- Second of two locating pins between a 2.3 t robot and the carriage under it. The first pin is round, 68 mm tall, and fixes position; this one only stops rotation about it.
- Below the joint face (z = 0): a 25 H7 hole, 28 mm deep, in cast iron. The pin stays in it for good.
- Above: a 24.1 mm hole in the robot's base, with a 5 mm deep lead-in at its mouth.
- The pins are 710 mm apart. Robot and carriage may differ by 0.05 mm in that distance.
- The robot comes down by crane and should find the round pin first.
- Side knocks while lowering: 5 kN, 30 mm above the face. Bolts carry the working loads.
- Yearly quantity: 200.

The pin must be tight across the line between the two pins and free along it. Above the face it is 24 mm in diameter, with two flats 18 mm apart that face along that line. The flats begin 4 mm up, inside the robot's lead-in, so the foot stays round where the bending moment is highest: 5,000 × 30 / 1,357 = 110 MPa. Where the flats begin, a knock along the line gives 5,000 × 26 / 1,048 = 124 MPa.

The lands left between the flats are broad. Freedom along the line is 0.05 / 0.75 = 0.067 mm each way, just over the 0.05 mm asked. Narrower lands would give more but wear sooner.

It stands 42 mm tall, 26 mm below the round pin, so the robot drops onto that one first and then swings to this. The top 12 mm taper as a lead. The seat is 25.04 mm, a press fit, and reaches 27 mm into the 28 mm hole.

Turned from 42CrMo4, with milled flats, it is hardened and ground against knocks and wear.

CAD program (CadQuery, mm):

```python
"""Sword pin."""

import cadquery as cq

PIN_D = 25
PIN_DEPTH = 28
SWORD_PIN = (24, 42)
PIN_TIP = 12
SWORD_W = 18
SWORD_FOOT = 4
PIN_FILLET = 1


def pin_profile(d, height):
    """A locating pin: 0.04 tight (s6) in its 25 H7 hole below z = 0, with a tapered tip for the robot's base."""
    seat, deep = PIN_D / 2 + 0.02, PIN_DEPTH - 1
    return [(0, -deep), (seat - 1, -deep), (seat, 2 - deep), (seat, 0), (d / 2, 0), (d / 2, height - PIN_TIP), (d / 2 - 4, height), (0, height)]


pin = cq.Workplane("XZ").polyline(pin_profile(*SWORD_PIN)).close().revolve(360, (0, 0), (0, 1))

# relieved toward the round pin
relief = (
    cq.Workplane("XY")
    .box(PIN_D - SWORD_W / 2, 2 * PIN_D, 2 * SWORD_PIN[1] - SWORD_FOOT, centered=(False, True, False))
    .edges("|Y")
    .fillet(PIN_FILLET)
    .translate((SWORD_W / 2, 0, SWORD_FOOT))
)

result = pin.cut(relief).cut(relief.mirror("YZ"))
```
